A round shutter turns under the lid of a sputtering chamber and hides all targets but one. This part joins the disc to its shaft and leads the plasma's current from the disc to the lid, so that it doesn't pass the shaft's bearings. Heights are from the disc's upper face.
- Disc: stainless, 1.5 mm thick, 2.8 kg, with three 4.5 mm holes on a 34 mm circle, the first 90° anticlockwise from its opening, seen from above. It comes off for cleaning, with M4 × 8 screws from below.
- Shaft: stainless, 12 mm, starting at 0. Its joint is permanent.
- Spring-finger ring: fixed under the lid, for a 20 mm journal, from 39.5 to 51.5 mm.
- Lid's underside: 51.5 mm; nothing may rub on it.
- Torque: 3 N m, 4.5 N m at peak. The disc's opening unbalances it by 0.7 N m.
- 3e-6 mbar, argon and oxygen plasma; no trapped air under screws.
- 20 a year.

Two jobs meet here, so the hub has two diameters. A flange, 46 across and 8 thick, carries the disc. A neck of 20 mm rises from it into the spring fingers and takes the current off before it can reach the bearings.

The neck ends at 50 mm, 1.5 short of the lid. Its last 2 mm taper to 18, because the hub is pushed up into the fingers from below. That leaves 8.5 mm of full diameter in the ring.

The flange's three M4 threads go right through, so no air is trapped in them. An M4 × 8 screw passes the disc and ends 6.5 mm up, inside the flange. At 4.5 N m each screw sees 4500 / 17 / 3 = 88 N sideways, which friction under the heads takes. The screws must be silver-plated on their threads only: plain stainless ones seize in dry stainless threads, and these come out at each cleaning. Their heads stay bare, because oxygen plasma would turn silver there to loose flakes above the wafers.

The bore is 12.1 mm, and the hub is welded to the shaft; a set screw would be one more gap in the vacuum. Both are stainless, so I turn the hub from 304L. I electropolish it before welding: afterwards the 0.05 mm gap round the shaft would hold acid, and the bath would thin the shaft's bearing seats. The only weld is a fusion seam round the shaft's lower end, still at least 1 mm deep after it is turned flush for the disc. The gap stays open at the top, so it traps no air.

The model, in CadQuery:

```python
"""Shutter hub."""

import cadquery as cq

SHEET = 1.5
LID_LOW = 1302
SHUTTER_Z = 1249

BEARINGS = {6001: (12, 28, 8)}
SHUTTER_SHAFT_D = BEARINGS[6001][0]


def make_shutter_hub():
    """Its neck turns in a finger ring under the top plate, which takes the plasma's current past the bearings"""
    bore, top = SHUTTER_SHAFT_D + 0.1, LID_LOW - SHUTTER_Z - SHEET - 1.5
    profile = [(bore, 0), (46, 0), (46, 8), (20, 8), (20, top - 2), (18, top), (bore, top)]
    hub = (
        cq.Workplane("XZ")
        .polyline([(d / 2, z) for d, z in profile])
        .close()
        .revolve(360, (0, 0, 0), (0, 1, 0))
    )
    screws = cq.Workplane("XY").polarArray(34 / 2, 0, 360, 3).circle(4 / 2).extrude(8)
    return hub.cut(screws)


result = make_shutter_hub()
```
